This arm carries one rotor of a hexacopter; 1,500 are needed a year, by a shop that machines metal but cannot make carbon laminate. Distances run outward from the aircraft's centre: two plates 12.7 mm apart clamp the root with M4 bolts at 60 mm on the centre line and at 108 mm, 8 mm to each side, and the tip enters a notch that widens from 12.2 mm at 37.8 mm to 24.4 mm at 54 mm. The motor, with a 62 mm foot, sits on top at 535 mm on four M4 screws in a 30 mm square, and its turning end screw and washer, 10.4 mm across, reach 3.2 mm below its foot. A controller holder with 30.4 mm between its sides straddles the arm from 328 to 388 mm, on M3 screws at 348 and 368 mm with nuts beneath. The rotor lifts with 60 N and twists with 1.5 N m; the motor may rise 10 mm, and the arm must be light.

Stiffness for little mass decides this arm. Without carbon I take aluminium 7075-T6 plate, 12.7 mm thick to fill the gap, and mill it 30 mm wide.

Pockets from beneath leave a 1.6 mm top skin and halve the mass of a solid bar. The side walls taper from 6.5 mm at 126 mm out to 1.5 mm at 484 mm, following the moment. At the first pocket outside the plates, 60 N x 409 mm gives about 59 MPa, and the motor rises about 8 mm. An open channel twists easily, so 1.5 mm diagonal ribs brace it.

The root stays solid round its bolts. A plain pocket at 358 mm gives the holder's nuts room. The motor pad keeps a 4 mm floor under its screws, with a 14 mm hole that clears the turning end screw. The tightest pocket corners have a 2.5 mm radius for the cutter.

The part in build123d (millimetres):

```python
"""Arm."""

import math
from build123d import *

MOTOR_RADIUS = 535
ARM_T = 12.7
M3_HOLE = 3.2
M4_HOLE = 4.2
ARM_W, ARM_PAD_R, ARM_FLARE, ARM_RELIEF = 30, 31, 54, 14
ARM_SKIN, ARM_RIB, POCKET_CORNER = 1.6, 1.5, 2.5
ARM_WALLS, TRUSSES = [(126, 6.5), (484, 1.5)], [(126, 338, 6), (378, 484, 3)]  # side wall at x; from, to and diagonals of each run of ribs
ROOT_POCKET, PAD_POCKET_AT, PAD_RIM, PAD_FLOOR = (68, 100, 18), 485, 2.5, 4
ROOT_TIP, ROOT_TIP_W, ROOT_TAPER_END = 38, 12, 62  # tapered root
ROOT_BOLTS = [(60, 0), (108, -8), (108, 8)]
MOTOR_BOLT_SQUARE = 30  # four M4 on a 30 mm square
ESC_AT = 358
SADDLE_SCREWS = 20


def square(side):
    return [(x * side / 2, y * side / 2) for x, y in ((1, 1), (-1, 1), (-1, -1), (1, -1))]


def rounded(corners):
    """A face inside corners (x, y, radius), each rounded by its own radius."""
    arcs = []
    for before, (x, y, r), after in zip([corners[-1], *corners], corners, [*corners[1:], corners[0]]):
        at = Vector(x, y)
        off, on = (Vector(before[:2]) - at).normalized(), (Vector(after[:2]) - at).normalized()
        half = math.radians(off.get_angle(on)) / 2
        arcs.append((at + off * (r / math.tan(half)), at + (off + on).normalized() * (r / math.sin(half) - r), at + on * (r / math.tan(half))))
    edges = []
    for (start, middle, end), (following, _, _) in zip(arcs, [*arcs[1:], arcs[0]]):
        if (end - start).length > 1e-6:
            edges.append(Edge.make_three_point_arc(start, middle, end))
        if (following - end).length > 1e-6:
            edges.append(Edge.make_line(end, following))
    face = Face(Wire(edges))
    return face if face.normal_at().Z > 0 else -face


def inset(triangle, by):
    """The corners of a triangle whose sides have all moved in by so much."""
    corners = [Vector(corner) for corner in triangle]
    sides = [(corners[k - 1] - corners[k - 2]).length for k in range(3)]
    centre = sum((corner * side for corner, side in zip(corners, sides)), Vector()) / sum(sides)
    radius = (corners[1] - corners[0]).cross(corners[2] - corners[0]).length / sum(sides)
    return [tuple(corner + (centre - corner) * (by / radius))[:2] for corner in corners]


def arm_outline():
    side = [(ROOT_TIP, -ROOT_TIP_W / 2, 4), (ROOT_TAPER_END, -ARM_W / 2, 20), (MOTOR_RADIUS - ARM_FLARE, -ARM_W / 2, 40),
            (MOTOR_RADIUS - 10, -ARM_PAD_R, ARM_PAD_R), (MOTOR_RADIUS + ARM_PAD_R, -ARM_PAD_R, ARM_PAD_R)]
    return rounded([*side, *((x, -y, r) for x, y, r in reversed(side))])


def arm_pockets():
    """The face and depth of each pocket: triangles between diagonal ribs, and plain ones at the root, the holder's nuts and the motor."""
    (x0, wall0), (x1, wall1) = ARM_WALLS
    half = lambda x: ARM_W / 2 - wall0 - (wall1 - wall0) * (x - x0) / (x1 - x0)
    shapes = []
    for start, end, diagonals in TRUSSES:
        nodes = [(x := start + (end - start) * min(max(k, 0), diagonals) / diagonals, (-1) ** k * (half(x) + ARM_RIB / 2)) for k in range(-1, diagonals + 2)]
        shapes += [inset(nodes[k:k + 3], ARM_RIB / 2) for k in range(diagonals + 1)]
    for start, end, width in (ROOT_POCKET, (TRUSSES[0][1] + ARM_RIB / 2, TRUSSES[1][0] - ARM_RIB / 2, 2 * half(ESC_AT))):
        shapes.append([((start + end) / 2 + x * (end - start), y * width) for x, y in square(1)])
    rim = ARM_PAD_R - PAD_RIM
    pad = [(PAD_POCKET_AT, PAD_RIM - ARM_W / 2, POCKET_CORNER), (MOTOR_RADIUS - 9, -rim, rim), (MOTOR_RADIUS + rim, -rim, rim)]
    return [*((rounded([(x, y, POCKET_CORNER) for x, y in shape]), ARM_T - ARM_SKIN) for shape in shapes),
            (rounded([*pad, *((x, -y, r) for x, y, r in reversed(pad))]), ARM_T - PAD_FLOOR)]


with BuildPart() as arm:
    extrude(arm_outline(), ARM_T)
    for pocket, depth in arm_pockets():
        extrude(pocket, depth, mode=Mode.SUBTRACT)
    with Locations(*ROOT_BOLTS):
        Hole(M4_HOLE / 2)
    with Locations((ESC_AT - SADDLE_SCREWS / 2, 0), (ESC_AT + SADDLE_SCREWS / 2, 0)):
        Hole(M3_HOLE / 2)
    with Locations((MOTOR_RADIUS, 0)):
        Hole(ARM_RELIEF / 2)
        with Locations(*square(MOTOR_BOLT_SQUARE)):
            Hole(M4_HOLE / 2)

result = arm.part
```
